Bolts a cardan shaft's universal joint to a truck axle. Datum: the cross's centre; ears on X, axle toward +Z.
- Axle flange, ISO 12667 T180: pitch plane at z = 102; 180 mm across; four M14 bolts on a 150 mm circle, 35 degrees each side of Y. Its teeth run along the radius through each hole, with a groove on the hole's centre: pitch 6.8 mm, depth 3.4 mm, 10 degree flanks.
- Bearing cups: 57.05 mm, on X, backs at 76 mm, each behind a 2 mm circlip in a 60 mm groove. The cross, 141 mm over its journals, tilts in first.
- The inner fork's ears lie on Y, out to 83 mm, with ends rounded to a 42 mm radius; they swing 25 degrees each way. Their bearing cups reach in to 46 mm, and the dust shields on the cross, 56 mm across, to 38 mm; both swing with them.
- Peak 16 kNm: 137 kN on each cup, 58.4 mm out, along Y in opposite directions.
- It turns inside a 210 mm circle.
- 100,000 a year.

The side loads act 102 mm from the flange and try to tip the two ears opposite ways. I tie the ears with a web 30 mm deep in the middle, from z = 50 to 80, which resists this in torsion and relieves the bolts. Its sides lean 11 degrees and its lower edges have a 20 mm radius, to clear the swinging fork.

It is drop forged along Z in 42CrMo4 and quenched and tempered to 32 HRC. The ears have 4 degrees of draft and are faced at 83 mm. Inside they open toward the tips, for tilting the cross in.

Four pads carry the broached teeth, with a tooth through each hole's centre. The tips stand 1.5 mm above the pitch plane, less than half the depth, so the flanks seat first; a 0.5 mm chamfer clears the axle's root radii. The 15 mm holes have 36 mm spot faces for the bolt heads, and 19 mm reliefs through the teeth.

The model, in FreeCAD:

```python
"""Flange yoke."""

import FreeCAD as App
import Part
from FreeCAD import Vector
from math import cos, hypot, radians, sin, tan

CLOSED, OFFSET = 625, 102  # the closed shaft's length, between the pitch planes of its two end flanges; from such a plane to its cross
CUP_D = 57
SPAN = 152
CUP_BACK = SPAN / 2
CLIP_T, CLIP_GROOVE_D, CLIP_GROOVE_W = 2, 60, 2.15  # DIN 472, 57 x 2
CLIP_BACK = CUP_BACK + CLIP_T  # it bears on the outer wall of its groove
EAR_OUT, EAR_R, BORE_CHAMFER = 83, 42, 1
EAR_KNEE, EAR_RELIEF, EAR_BLEND = (50, -2), (67, -25), 16  # x, z on an ear's inner face: it backs the needles, and opens at the tip so that the cross can be tilted in
FLANGE_D, BOLT_CIRCLE, BOLT_D, CROSSING = 179.6, 150, 15, 70
RELIEF_D = 19  # through the teeth at each hole; the standard's 17 would leave slivers of them
PITCH, TOOTH_H, FLANK, TEETH = 6.8, 3.4, 10, 9
ADDENDUM = 1.5  # less than half the depth, so that mating teeth seat on their flanks
TIP = OFFSET + ADDENDUM
TOOTH_CHAMFER, TOOTH_ROOT_R = 0.5, 0.4  # the standard's: the tips clear the root radii of the axle's flange
GAP_ROOT, GAP_TOP = (PITCH / 4 + (ADDENDUM - depth) * tan(radians(FLANK)) for depth in (TOOTH_H, TOOTH_CHAMFER))
GAP_SIDE = [(GAP_ROOT, -TOOTH_H), (GAP_TOP, -TOOTH_CHAMFER), (GAP_TOP + 2 * TOOTH_CHAMFER, TOOTH_CHAMFER)]  # half width and height over the tips, of the gap between two teeth
PAD_ANGLES = (90 - CROSSING / 2, 90 + CROSSING / 2)
BOLTS = [a + turn for turn in (0, 180) for a in PAD_ANGLES]  # their directions from the centre
BACK, PARTING, RECESS, RECESS_D, SPOT_D, SPOT = 87, 94, 99, 110, 36, 1.2
PAD_HALF, PAD_GAP, PAD_TOP = 30, 14, 105
EAR_DRAFT, EAR_EDGE_R, EAR_CREST = 4, 7, (87.3, 20)
EAR_SECTION = ((40, -EAR_R - 1), (83.6, -EAR_R - 1), EAR_CREST, (76.5, PARTING), (40, PARTING))  # x, z as forged
INNER_DRAFT, CROWN_AT = 3.5, 160  # the inner face is crowned about this x, which leaves room for the bolts
WEB_HALF, WEB_DRAFT, THROAT, THROAT_R = 38.5, 11, 50, 40  # the deep web ties the ears together in torsion, and so spares the bolts
WEB_EDGE_R = 20  # clears the inner fork's cups and shields at the greatest angle
CHANNEL = [  # x, half width at the mouth and at the floor, z of the floor, corner radius
    (0, 28.5, 24.5, 80, 7), (15, 28.5, 24.5, 79.5, 7), (30, 28.5, 24, 77, 7), (43, 28.5, 23.5, 72.5, 7), (53, 28.5, 23, 67, 8),
    (60, 33, 23, 62, 11), (68, 44, 25, 54.5, 17), (78, 58, 31, 43, 25), (90, 75, 40, 28, 32)]

ORIGIN, X, Y, Z = Vector(0, 0, 0), Vector(1, 0, 0), Vector(0, 1, 0), Vector(0, 0, 1)


def outline(corners):
    """A closed plane wire, from its corners (point, fillet)."""
    bends = []
    for i, (p, radius) in enumerate(corners):
        if not radius:
            bends.append((p, p, p))
            continue
        back = (corners[i - 1][0] - p).normalize()
        ahead = (corners[(i + 1) % len(corners)][0] - p).normalize()
        half = back.getAngle(ahead) / 2
        setback = radius / tan(half)
        inward = (back + ahead).normalize()
        bends.append((p + back * setback, p + inward * (radius / sin(half) - radius), p + ahead * setback))
    edges = []
    for i, (_, _, start) in enumerate(bends):
        first, mid, last = bends[(i + 1) % len(bends)]
        edges.append(Part.LineSegment(start, first).toShape())
        if corners[(i + 1) % len(corners)][1]:
            edges.append(Part.Arc(first, mid, last).toShape())
    return Part.Wire(edges)


def turned(*corners):
    """A body of revolution about Z, from its corners (radius, z), or (radius, z, fillet)."""
    section = outline([(Vector(r, 0, z), sum(fillet)) for r, z, *fillet in corners])
    return Part.Face(section).revolve(ORIGIN, Z, 360)


def middle(edge):
    return edge.valueAt((edge.FirstParameter + edge.LastParameter) / 2)


def seams(body, *parts):
    """The edges along which the parts of a body meet: those that no part had by itself."""
    old = Part.makeCompound([e for part in parts for e in part.Edges])
    return [e for e in body.Edges if Part.Vertex(middle(e)).distToShape(old)[0] > 1e-3]


def bored(forging):
    """Faces both ears and gives each its cup seat, chamfer and circlip groove."""
    r, groove, inner = CUP_D / 2, CLIP_GROOVE_D / 2, CLIP_BACK - CLIP_GROOVE_W
    half = [(r, inner), (groove, inner), (groove, CLIP_BACK), (r, CLIP_BACK), (r, EAR_OUT - BORE_CHAMFER), (r + BORE_CHAMFER + 1, EAR_OUT + 1), (0, EAR_OUT + 1)]
    bore = turned(*[(x, -z) for x, z in half[::-1]], *half).rotated(ORIGIN, Y, 90)
    between = Part.makeBox(2 * EAR_OUT, CLOSED, CLOSED, Vector(-EAR_OUT, -CLOSED / 2, -CLOSED / 2))
    return forging.common(between).cut(bore)


def ear_outline():
    """A flange yoke's ear seen along its bore: round at the tip, widening to the flange."""
    r, a = EAR_R, radians(EAR_DRAFT)
    x, y, foot = r * cos(a), -r * sin(a), r / cos(a) + PARTING * tan(a)
    tip = Part.Arc(Vector(0, -x, y), Vector(0, 0, -r), Vector(0, x, y)).toShape()
    sides = Part.makePolygon([Vector(0, x, y), Vector(0, foot, PARTING), Vector(0, -foot, PARTING), Vector(0, -x, y)])
    return Part.Wire([tip, *sides.Edges])


def channel():
    """The saddle-shaped hollow across the flange face, which flares along the pads at both ends."""
    sections = []
    for x, mouth, wide, floor, radius in [(-x, *row) for x, *row in CHANNEL[:0:-1]] + CHANNEL:
        sections.append(outline([
            (Vector(x, -wide, floor), radius),
            (Vector(x, wide, floor), radius),
            (Vector(x, mouth, PAD_TOP + 2), 0),
            (Vector(x, -mouth, PAD_TOP + 2), 0),
        ]))
    return Part.makeLoft(sections, True, False, False, 8)


def flange_forging():
    rim = FLANGE_D / 2

    def outer_side(edge):
        p = middle(edge)
        return p.x > 70 and p.z < PARTING - 1 and hypot(p.y, min(p.z, 0)) > EAR_R / 2

    ear = Part.Face(ear_outline()).extrude(Vector(rim, 0, 0))
    side = outline([(Vector(x, -rim, z), 0) for x, z in EAR_SECTION])
    ear = ear.common(Part.Face(side).extrude(Vector(0, 2 * rim, 0)))
    ear = ear.makeFillet(EAR_EDGE_R, [e for e in ear.Edges if outer_side(e)])
    (x, z), (tip_x, tip_z), lean = EAR_KNEE, EAR_RELIEF, tan(radians(INNER_DRAFT))
    inner = [(tip_x + (60 + tip_z) * lean, -60), (tip_x, tip_z, EAR_BLEND), (x, z, EAR_BLEND), (x - (TIP - z) * lean, TIP)]
    crown = turned((0, -60), *[(CROWN_AT - x, *rest) for x, *rest in inner], (0, TIP)).translated(Vector(CROWN_AT, 0, 0))
    faced = ear.common(crown)
    ear = faced.makeFillet(4, [e for e in seams(faced, ear, crown) if -rim <= middle(e).z <= PARTING - 1])

    # one pad at its foot, 8 below its top, and at its top, with 12 degrees of draft
    a = radians(PAD_ANGLES[0])
    dx, dy = FLANGE_D * cos(a), FLANGE_D * sin(a)
    levels = []
    for z, flare in ((PAD_TOP - 8, 8 * tan(radians(12))), (PAD_TOP, 0)):
        x, y, half = PAD_GAP / 2 - flare, 25 - flare, PAD_HALF + flare
        right, top = (half + y * cos(a)) / sin(a), (half + x * sin(a)) / cos(a)
        levels.append([
            Vector(x, y, z),
            Vector(right, y, z),
            Vector(dx + half * sin(a), dy - half * cos(a), z),
            Vector(dx - half * sin(a), dy + half * cos(a), z),
            Vector(x, top, z),
        ])
    foot, head = levels
    polygons = [foot, head] + [[foot[i - 1], foot[i], head[i], head[i - 1]] for i in range(len(foot))]
    land = Part.makeSolid(Part.makeShell([Part.Face(Part.makePolygon(p + p[:1])) for p in polygons]))
    ring = turned((RECESS_D / 2 - 1.5, RECESS - 1), (rim - 0.8, RECESS - 1), (rim - 2.5, PAD_TOP), (RECESS_D / 2 + 1, PAD_TOP))
    pads = ring.common(land).Solids
    pads += [pad.mirror(ORIGIN, X) for pad in pads]
    pads += [pad.mirror(ORIGIN, Y) for pad in pads]

    def throat_edge(edge):
        p = middle(edge)
        return abs(p.y) > 20 and 21 < p.z < THROAT + 1 and abs(p.x) < 70

    # the web that arches over the channel
    narrow = WEB_HALF - (PARTING - 20) * tan(radians(WEB_DRAFT))
    section = [(-narrow, 20), (narrow, 20), (WEB_HALF, PARTING), (-WEB_HALF, PARTING)]
    web = Part.Face(outline([(Vector(-rim, y, z), 0) for y, z in section])).extrude(Vector(2 * rim, 0, 0))
    throat = outline([
        (Vector(-72, -rim, 10), 0),
        (Vector(72, -rim, 10), 0),
        (Vector(58, -rim, THROAT), THROAT_R),
        (Vector(-58, -rim, THROAT), THROAT_R),
    ])
    web = web.cut(Part.Face(throat).extrude(Vector(0, 2 * rim, 0)))
    web = web.makeFillet(WEB_EDGE_R, [e for e in web.Edges if throat_edge(e)])
    web = web.common(Part.makeBox(144, FLANGE_D, 2 * PARTING, Vector(-72, -rim, -PARTING)))

    other_ear = ear.rotated(ORIGIN, Z, 180)
    yoke = web.fuse(ear).fuse(other_ear).removeSplitter()
    yoke = yoke.makeFillet(5, [e for e in seams(yoke, web, ear, other_ear) if 0 <= middle(e).z <= PARTING - 1])

    # the flange
    flange = Part.makeBox(220, 220, RECESS - BACK, Vector(-110, -110, BACK))
    joined = yoke.fuse(flange)
    yoke = joined.makeFillet(4.5, seams(joined, yoke, flange))
    yoke = yoke.common(turned((0, -50), (100, -50), (100, 70), (rim - 0.8, 84), (rim, PARTING), (rim - 0.5, RECESS), (0, RECESS)))

    def recess_edge(edge):
        p = middle(edge)
        return abs(hypot(p.x, p.y) - RECESS_D / 2) < 3

    joined = yoke.fuse(pads)
    yoke = joined.makeFillet(2, [e for e in seams(joined, yoke, *pads) if recess_edge(e)])
    yoke = yoke.cut(channel())

    def rim_edge(edge):
        return abs(middle(edge).z - BACK) < 0.01 and isinstance(edge.Curve, Part.Circle) and edge.Curve.Radius > rim - 2

    return yoke.makeFillet(3, [e for e in yoke.Edges if rim_edge(e)])


def at_bolts(diameter, z, height):
    """A cylinder at each bolt, upwards from z."""
    cylinder = Part.makeCylinder(diameter / 2, height, Vector(BOLT_CIRCLE / 2, 0, z))
    return [cylinder.rotated(ORIGIN, Z, angle) for angle in BOLTS]


gap = outline([
    (Vector(-FLANGE_D, y, TIP + z), TOOTH_ROOT_R if z == -TOOTH_H else 0)
    for y, z in [*GAP_SIDE, *[(-y, z) for y, z in GAP_SIDE[::-1]]]
])
gap = Part.Face(gap).extrude(Vector(2 * FLANGE_D, 0, 0))
gaps = [gap.translated(Vector(0, (i - TEETH / 2) * PITCH, 0)) for i in range(TEETH + 1)]

yoke = bored(flange_forging())
yoke = yoke.cut(Part.makeBox(2 * FLANGE_D, 2 * FLANGE_D, 10, Vector(-FLANGE_D, -FLANGE_D, TIP)))
for angle in PAD_ANGLES:  # a tooth runs through each hole's centre
    yoke = yoke.cut([g.rotated(ORIGIN, Z, angle) for g in gaps])
yoke = (
    yoke.cut(at_bolts(BOLT_D, 0, TIP))
    .cut(at_bolts(SPOT_D, 0, BACK + SPOT))
    .cut(at_bolts(RELIEF_D, TIP - TOOTH_H - 0.3, 2 * TOOTH_H))
)

result = yoke
Part.show(result)
```
